A cap closes the gears at the foot of a prosthetic thumb's drive and guides the end of its lead screw. Measured from the screw's axis and down from the housing's face, an 18.4 mm wheel turns between 0.4 and 2.9 mm, the screw's 5.6 mm collar ends at 3.7 mm, and its 3 mm journal runs in a bush of 6 mm outside and 3 mm length. A 4.7 mm pinion turns 10.95 mm behind the axis and ends 3.2 mm down. The housing offers M2 threads 8.6 mm back and 7.6 mm to each side, and 1.5 mm dowels 13.5 mm back and 4.4 mm to each side; the motor's M1.6 screws arrive 10.95 mm back, 4.8 mm to each side. The cap swings in a fork 19.4 mm wide. A 50 N knock on the thumbnail pushes the screw at it with 430 N, and 200 caps are needed a year.

The bush must stay in line with a bearing in the housing, so the cap is milled from 7075-T6 and located by two dowels in reamed holes.

A recess 3.8 mm deep and 19.6 mm across clears the wheel by 0.6 mm all round, and a 5.4 mm one clears the pinion. The outline is narrower than the wheel at the front, so the wheel's rim stays open there. The ears reach 9.6 mm to each side, 0.1 mm inside the fork.

Only 1.2 mm of plate is left under the wheel. A 9 mm boss carries the bush on a 1 mm ledge, and a rib runs from it back towards the motor, so the floor is 4 mm deep where it bends.

A push on the bush tips the cap about its back edge, 15.4 mm from the axis. Each M2 screw then takes 430 x 15.4/(2 x 6.8) = 487 N, or 235 MPa. The motor's screws pass through the cap as well, and I count no help from them.

CAD program (CadQuery, mm):

```python
"""Thumb gear cap. The screw's axis stands at X = 0, Y = -12 and the housing's face at Z = -57; Y points back and Z up into the housing."""

import math
import cadquery as cq


def polar(r, angle, centre=(0, 0)):
    return centre[0] + r * math.cos(math.radians(angle)), centre[1] + r * math.sin(math.radians(angle))


CAP_PIN_FREE = 1.52
PRESS = 0.03
FAR = 150
MODULE = 0.3
PINION_TEETH = 13
WHEEL_TEETH = 60
SHIFT = 0.35
WHEEL_D = MODULE * (WHEEL_TEETH + 2 - 2 * SHIFT)
SCREW_Y = -12
MOTOR_Y = SCREW_Y + MODULE * (PINION_TEETH + WHEEL_TEETH) / 2
MOTOR_HOLE_X = 4.8
FOOT_Z = -57
FOOT_HALF = 7
END_BUSH = (3, 6, 3)
JOURNAL_Z = -60.8
THUMB_PLATE_Z = -62
CAP_Z = -64.8
CAP_BACK = 3.4
CAP_BOSS_R = 4.5
CAP_EAR_R = 2
THUMB_CAP_PINS, THUMB_CAP_SCREWS = [(4.4, 1.5), (-4.4, 1.5)], [(7.6, -3.4), (-7.6, -3.4)]


def wrap(z, *circles):
    """The outline, at height z, of a band laid anticlockwise round circles (u, v, r)."""
    lines = []
    for (u, v, r), (p, q, s) in zip(circles, circles[1:] + circles[:1]):
        heading = math.degrees(math.atan2(q - v, p - u) + math.asin((r - s) / math.hypot(p - u, q - v)))
        lines.append((polar(r, heading - 90, (u, v)), polar(s, heading - 90, (p, q))))
    band = cq.Workplane("XY", origin=(0, 0, z)).moveTo(*lines[0][0])
    for (_, b), (c, _) in zip(lines, lines[1:] + lines[:1]):
        band = band.lineTo(*b).tangentArcPoint(c, relative=False)
    return band.close()


THUMB_HEEL = [(*THUMB_CAP_SCREWS[0], CAP_EAR_R), *((s * (FOOT_HALF - 2.5), CAP_BACK - 2.5, 2.5) for s in (1, -1)), (*THUMB_CAP_SCREWS[1], CAP_EAR_R)]

foot = cq.Workplane("XY", origin=(0, 0, FOOT_Z))
journal = cq.Workplane("XY", origin=(0, 0, JOURNAL_Z))

plate = wrap(THUMB_PLATE_Z, (0, SCREW_Y, CAP_BOSS_R), *THUMB_HEEL).extrude(FOOT_Z - THUMB_PLATE_Z)
# bearing boss and its rib
boss = wrap(CAP_Z, (0, SCREW_Y, CAP_BOSS_R), (0, MOTOR_Y + 1, 2.7)).extrude(THUMB_PLATE_Z - CAP_Z)
wheel_room = cq.Workplane("XY", origin=(0, SCREW_Y, JOURNAL_Z)).circle(WHEEL_D / 2 + 0.6).extrude(FAR)

cap = plate.union(boss).cut(wheel_room)
cap = cap.copyWorkplane(journal).pushPoints([(0, SCREW_Y)]).cboreHole(4.2, END_BUSH[1] - PRESS, END_BUSH[2])
cap = cap.copyWorkplane(foot).pushPoints([(0, MOTOR_Y)]).hole(5.4, FOOT_Z - JOURNAL_Z)
cap = cap.copyWorkplane(foot).pushPoints(THUMB_CAP_PINS).hole(CAP_PIN_FREE)
cap = cap.copyWorkplane(foot).pushPoints(THUMB_CAP_SCREWS).hole(2.2)
cap = cap.copyWorkplane(foot).pushPoints([(s * MOTOR_HOLE_X, MOTOR_Y) for s in (1, -1)]).hole(1.7)

result = cap
```
